- Brings air into a cylinder chamber, and near the end of travel plugs the piston so that trapped air slows it.
- Datum: the shoulder in the end cap on which the tube stands.
- Cap: 10.00 mm bore, 6.5 mm deep, with a 0.4 mm chamfer at its mouth and a 9 mm air passage behind the shoulder.
- Piston: a rubber ring with a 9.7 mm lip slides over the tube. At the end of travel the lip is 8.1 mm from the shoulder; it should seal over the last 24 mm.
- The piston's blind well, 10.5 mm wide at its bottom, then ends 36.5 mm from the shoulder.
- Air: 1.2 l/s at top speed, up to 8 bar. Only the ring's drag pulls on the tube.
- Needed: 3,000 a year.

To seal for 24 mm, the full diameter must reach at least 8.1 + 24 = 32.1 mm from the shoulder. It runs to 32.5 mm, and a 1.5 mm taper brings the length to 34 mm, 2.5 mm short of the well's bottom. The taper narrows the nose to 8.96 mm, which enters the 9.7 mm lip without catching it.

A plain round piece like this is turned, from 6061-T6 tube. The outside is 9.96 mm, which leaves 0.04 mm in the cap's bore for retaining compound. The compound holds and seals over 5.7 mm of length, which is the bore's 6.5 mm less a 0.4 mm chamfer on each part, ample for the drag of a rubber ring. A 0.4 mm chamfer leads the tube in.

The bore is 7 mm. At 1.2 l/s the air moves at 1,200,000 / 38.5 = 31 m/s, and a wall of about 1.5 mm remains.

The part in OpenSCAD (millimetres):

```openscad
// Cushion tube.

$fn = 96;

LEAD_IN = 0.4;
TUBE_D = 10;
TUBE_BORE = 7;
TUBE_L = 34;  // 24 mm of cushion
TUBE_PLAY = 0.04;
TUBE_NOSE = [0.5, 1.5];

r = (TUBE_D - TUBE_PLAY) / 2;

module tube() {
    rotate_extrude()
        polygon([
            [TUBE_BORE / 2, 0],
            [r - LEAD_IN, 0],
            [r, LEAD_IN],
            [r, TUBE_L - TUBE_NOSE[1]],
            [r - TUBE_NOSE[0], TUBE_L],
            [TUBE_BORE / 2, TUBE_L]
        ]);
}

tube();
```
